A motor's terminal box has to keep out dust and splashed water to IP54, and be opened and shut again by fitters. The box's rim is 92 mm square outside, with 3 mm walls that pass inside four screw bosses at the corners of an 84 mm square. On each boss stands a round stop, 6 mm across and 1.6 mm high, on which the lid comes to rest. The lid's underside is flat, 96 mm square with 6 mm corners, round a hollow 77.5 mm square. The box gets warm, up to about 80 °C. One seal a motor makes 20,000 a year.

The stops fix the closed gap at 1.6 mm, so thickness decides the squeeze. Sheet of 2 mm is pressed by 0.4 mm, or 20%, however hard the screws are driven. EPDM rubber keeps its spring at 80 °C and in damp, and a flat shape can be cut from sheet with a cheap rule die.

The outline is the lid's, 96 mm square with 6 mm corners, so it can be lined up by eye. The window is 84 mm square, which leaves a 6 mm band that overlaps the 3 mm wall on both sides. Its corners have 16 mm radii and pass inside the screws, so water that creeps down a screw is still outside the seal.

Four 6 mm holes fit closely over the stops and hold the gasket in place while the lid is off. They leave 3 mm of rubber to the outer edge and more to the window.

The part in OpenSCAD (millimetres):

```openscad
// Lid gasket.

$fn = 96;

LID_W = 96;
LID_CORNER = 6;
LID_SPAN = 84;
GASKET_T = 2;
GASKET_WINDOW = [84, 84, 16];
LID_STOP_D = 6;

window_w = GASKET_WINDOW[0];
window_h = GASKET_WINDOW[1];
window_r = GASKET_WINDOW[2];

module rounded_rect(w, h, r) {
    offset(r = r)
        square([w - 2 * r, h - 2 * r], center = true);
}

module window() {
    rounded_rect(window_w, window_h, window_r);
}

module gasket() {
    linear_extrude(height = GASKET_T)
        difference() {
            rounded_rect(LID_W, LID_W, LID_CORNER);
            window();
            for (x = [-1, 1], y = [-1, 1])
                translate([x * LID_SPAN / 2, y * LID_SPAN / 2])
                    circle(d = LID_STOP_D);
        }
}

gasket();
```
